Needed: the rear closure of the station's sheet-steel tower, 3,000 a year. It must come off for repair, carry the mains inlet, let the exhaust filter be changed from behind, and be earthed.

x is measured from the tower's centre and z from the floor.
- Tower: 471 mm wide, with rounded rear edges of 2 mm outside radius. Flanges 18 mm wide carry M3 nuts at x ±225.5, z 30, 190, 350 and 510.
- A plastic collar begins at z 545. The steel starts at z 1.5.
- Exhaust filter: 100 × 50 mm, centred at x 0, z 310. Its cover measures 164 × 84 mm and is held by M3 screws at x ±74.
- Mains inlet: snaps into a 47 × 27.5 mm opening at x -160, z 85, in 1 mm sheet.
- Earth: M3 press-in stud at x -200, z 130.

Hands touch the outer edge. Indoor use.

The inlet's snaps ask for 1 mm sheet, and the tower's flanges back the long edges, so a flat panel of DC01 steel is enough. A laser cuts the outline and every opening in one setting. Powder coating protects it. As the coat insulates, the earth stud is pressed in first, and its thread and a 10 mm disc of steel round it are masked.

The panel is 467 mm wide, which keeps its edges on the flat of the flanges, inside their 2 mm bends. It runs from z 1.5 to 544.7 and leaves 0.3 mm under the collar. Eight 3.4 mm holes take the M3 screws.

The filter opening is 130 × 66 mm. The filter passes with 15 mm to spare at each end and 8 above and below, and the cover still overlaps by 17 and 9 mm. Beside it, 4.2 mm holes take clinch nuts, as 1 mm sheet is too thin to tap for M3.

A 0.3 mm chamfer, cut on a router, breaks the outer edge that hands touch. The filter opening has the same chamfer on both faces, as fingers reach through it for the filter and the laser's sharp edges could cut them. The panel is turned over on the router for this, before nuts and stud are pressed in. Of the opening's 1 mm edge 0.4 mm stays straight, and the cover still bears on 16.7 and 8.7 mm of flat steel.

The model, in FreeCAD:

```python
"""Back panel. z = 0 is its outer face; y is the height above the floor, which is z on the tower."""

import FreeCAD as App
import Part
from FreeCAD import Vector

SIDES = (1, -1)


def pairs(*places):
    """Each place and its mirror image."""
    return [(side * x, y) for x, y in places for side in SIDES]


COLLAR_Z = (545, 576)
SHEET = 1
WRAP_HALF = 235.5
WRAP_Z = (1.5, 550)
BACK_SCREWS = pairs(*((225.5, z) for z in (30, 190, 350, 510)))  # x and z
EXHAUST_Z = 310
HATCH_OPENING = (130, 66)
HATCH_SCREWS = pairs((74, EXHAUST_Z))
BACK_EARTH_AT = (-200, 130)
INLET_AT = (-160, 85)  # x and z


def rect(x0, x1, y0, y1, r):
    up = Vector(0, 0, 1)
    return Part.Face(Part.Wire([
        Part.makeLine(Vector(x0 + r, y0, 0), Vector(x1 - r, y0, 0)),
        Part.makeCircle(r, Vector(x1 - r, y0 + r, 0), up, 270, 360),
        Part.makeLine(Vector(x1, y0 + r, 0), Vector(x1, y1 - r, 0)),
        Part.makeCircle(r, Vector(x1 - r, y1 - r, 0), up, 0, 90),
        Part.makeLine(Vector(x1 - r, y1, 0), Vector(x0 + r, y1, 0)),
        Part.makeCircle(r, Vector(x0 + r, y1 - r, 0), up, 90, 180),
        Part.makeLine(Vector(x0, y1 - r, 0), Vector(x0, y0 + r, 0)),
        Part.makeCircle(r, Vector(x0 + r, y0 + r, 0), up, 180, 270),
    ]))


def rects(width, height, *places, r):
    return [rect(x - width / 2, x + width / 2, y - height / 2, y + height / 2, r) for x, y in places]


def discs(d, *places):
    return [Part.Face(Part.Wire(Part.makeCircle(d / 2, Vector(x, y, 0)))) for x, y in places]


CLINCH_HOLE = 4.2
BACK_T = SHEET
EDGE_BREAK = 0.3


def back_outline():
    """x and z of the back panel, with the cut-outs for the filter hatch and the mains inlet."""
    holes = rects(*HATCH_OPENING, (0, EXHAUST_Z), r=6) + discs(CLINCH_HOLE, *HATCH_SCREWS) + discs(3.4, *BACK_SCREWS) + discs(3, BACK_EARTH_AT) + rects(47, 27.5, INLET_AT, r=1)
    return rect(2 - WRAP_HALF, WRAP_HALF - 2, WRAP_Z[0], COLLAR_Z[0] - 0.3, 2).cut(holes)


def around_opening(edge):
    """Whether an edge lies along the rim of the filter opening, on either face."""
    c = edge.CenterOfMass
    return (
        edge.BoundBox.ZLength < 0.1
        and abs(c.x) < HATCH_OPENING[0] / 2 + 0.1
        and abs(c.y - EXHAUST_Z) < HATCH_OPENING[1] / 2 + 0.1
    )


panel = back_outline().extrude(Vector(0, 0, BACK_T)).Solids[0]
outer_face = min(panel.Faces, key=lambda f: f.CenterOfMass.z)
panel = panel.makeChamfer(EDGE_BREAK, outer_face.OuterWire.Edges)
# Fingers reach through the filter opening, the largest one, so its edges are broken on both faces
panel = panel.makeChamfer(EDGE_BREAK, [e for e in panel.Edges if around_opening(e)])

result = panel
Part.show(result)
```
